Two of these blades make a folding pusher propeller of 280 mm diameter and 178 mm pitch for a survey drone. It gives 15 N of thrust and turns at up to 11,000 rpm, counterclockwise as seen from behind. Each blade hangs on a 3 mm shoulder screw, 21 mm from the shaft's axis, in a fork of the hub. From that pivot, the fork is 8.3 mm wide and its floor lies 4.6 mm toward the shaft; a groove 5 mm wide and 0.8 mm deep runs down the middle of the floor. Spin swings the blade out, where it must stop square to the shaft against the thrust. With the motor stopped it must fold back by 90°, so that it survives landings on grass. We need 3,000 a year, alike enough to be paired by weight.

At 11,000 rpm a blade of 6.5 g, centred 68 mm from the shaft, pulls with 0.0065 × 0.068 × 1,152² = 590 N. On the pivot's 3 × 8 mm that is 25 MPa. Thrust bends it most just outside the root: 7.5 N × 70 mm over 11 mm³ is 48 MPa. The blade beyond that section also pulls on it with 560 N over 25 mm², which adds 22 MPa and makes 70 MPa. Glass-filled nylon breaks at about 100 MPa when damp, so it bears both, though its fatigue is to be tested, and moulding repeats the twisted shape and the weight.

The root is 8 mm wide and 9 mm deep. Its square corner stops on the fork's floor when the blade is out. The opposite corner is rounded by 4.45 mm, as otherwise it would jam on the floor while folding. The gate sits on the root's end, where the hub's groove clears its stub. A 2.6 mm hole beside the pivot keeps the thick root's walls even.

Outside the root the blade is up to 4 mm thick and thins to about 1.6 mm at the tip. The trailing edge is 0.8 mm.

The model, in FreeCAD:

```python
"""Blade."""

import math
import FreeCAD as App
import Part
from FreeCAD import Vector

PROP_R = 140
PROP_PITCH = 178
PIVOT_R, BLADE_ROOT_W, BLADE_ROOT_T, BLADE_PIVOT_D = 21, 8, 9, 3  # folding blade root: 8 mm wide, 3 mm pivot
BLADE_EDGE, BLADE_NECK = 0.8, (12, 3.8)
BLADE_HOLES = [(0, BLADE_PIVOT_D + 0.1), (4.4, 2.6)]  # (place, diameter): the pivot, and a core that keeps the root's walls even
BLADE = [(28, 3.7, 3.7, 3.4), (38, 5.5, 5, 3.8), (48, 9, 7.5, 3.6), (58, 11, 9, 3.3), (68, 12, 10, 3), (82, 11, 10, 2.8), (96, 9.5, 9.5, 2.5),
         (110, 7.5, 8.5, 2.2), (123, 5, 8, 1.9), (134, 2.5, 7, 1.6), (PROP_R, 0.5, 4.5, 1.3)]  # (radius, leading edge, trailing edge, thickness)


def curve(rows, at):
    """The value at a place on a smooth curve through rows of (place, value), which never overshoots them."""
    steps = [b[0] - a[0] for a, b in zip(rows, rows[1:])]
    rates = [(b[1] - a[1]) / h for a, b, h in zip(rows, rows[1:], steps)]
    slopes = [rates[0], *(2 * p * q / (p + q) if p * q > 0 else 0 for p, q in zip(rates, rates[1:])), rates[-1]]
    k = min(max(sum(r[0] <= at for r in rows) - 1, 0), len(steps) - 1)
    t, h = (at - rows[k][0]) / steps[k], steps[k]
    return (1 + 2 * t) * (1 - t) ** 2 * rows[k][1] + t * (1 - t) ** 2 * h * slopes[k] + t * t * (3 - 2 * t) * rows[k + 1][1] + t * t * (t - 1) * h * slopes[k + 1]


def spaced(first, last, count):
    return [first + (last - first) * k / (count - 1) for k in range(count)]


def spline(points):
    drawn = Part.BSplineCurve()
    drawn.interpolate(Points=points, Parameters=[float(k) for k in range(len(points))])
    return drawn.toShape()


def closed(points):
    """A spline through the points, led back to its start by a straight line."""
    return Part.Wire([spline(points), Part.LineSegment(points[-1], points[0]).toShape()])


def blade_section(r):
    """Points round the blade at radius r, about its pivot: x along the blade, y along the pivot, z aft."""
    lead, trail, thick = (curve([(row[0], row[k]) for row in BLADE], r) for k in (1, 2, 3))
    pitch = math.atan(PROP_PITCH / (2 * math.pi * r)) * min((r - BLADE[0][0]) / 18, 1)
    points = []
    for t in spaced(-math.pi / 2, math.pi / 2, 17):
        s = 1 - math.cos(t)
        along = -lead + (lead + trail) * s
        across = math.copysign(thick * 1.25 * s**0.5 * (1 - s) + BLADE_EDGE / 2 * s, t) - 0.12 * (lead + trail - BLADE_ROOT_W) * s * (1 - s)
        points.append(Vector(r - PIVOT_R, across * math.sin(pitch) - along * math.cos(pitch), along * math.sin(pitch) + across * math.cos(pitch)))
    return points


half, neck, slim = BLADE_ROOT_T / 2, BLADE_NECK[0], BLADE_NECK[1] / 2
blade = Part.makeLoft([closed(blade_section(r)) for r in spaced(BLADE[0][0], PROP_R, 23)], True, False, False, 8)

side = -BLADE_ROOT_W / 2
corner = half - 0.05  # this corner rolls past the fork's floor; the square one stops on it
outline = [Vector(x, side, z) for x, z in [
    (-half, half - corner), (-half, -half), (2, -half), (neck - 4, -slim - 0.2), (neck, -slim / 2),
    (neck, slim / 2), (neck - 4, slim + 0.2), (half, half), (corner - half, half)]]
middle = Vector(corner - half - corner * math.sqrt(0.5), side, half - corner + corner * math.sqrt(0.5))
rolled = Part.Arc(outline[-1], middle, outline[0]).toShape()
root = Part.Face(Part.Wire([*Part.makePolygon(outline).Edges, rolled])).extrude(Vector(0, BLADE_ROOT_W, 0))
for x, d in BLADE_HOLES:
    root = root.cut(Part.makeCylinder(d / 2, BLADE_ROOT_W, Vector(x, side, 0), Vector(0, 1, 0)))

result = blade.fuse(root).removeSplitter()
Part.show(result)
```
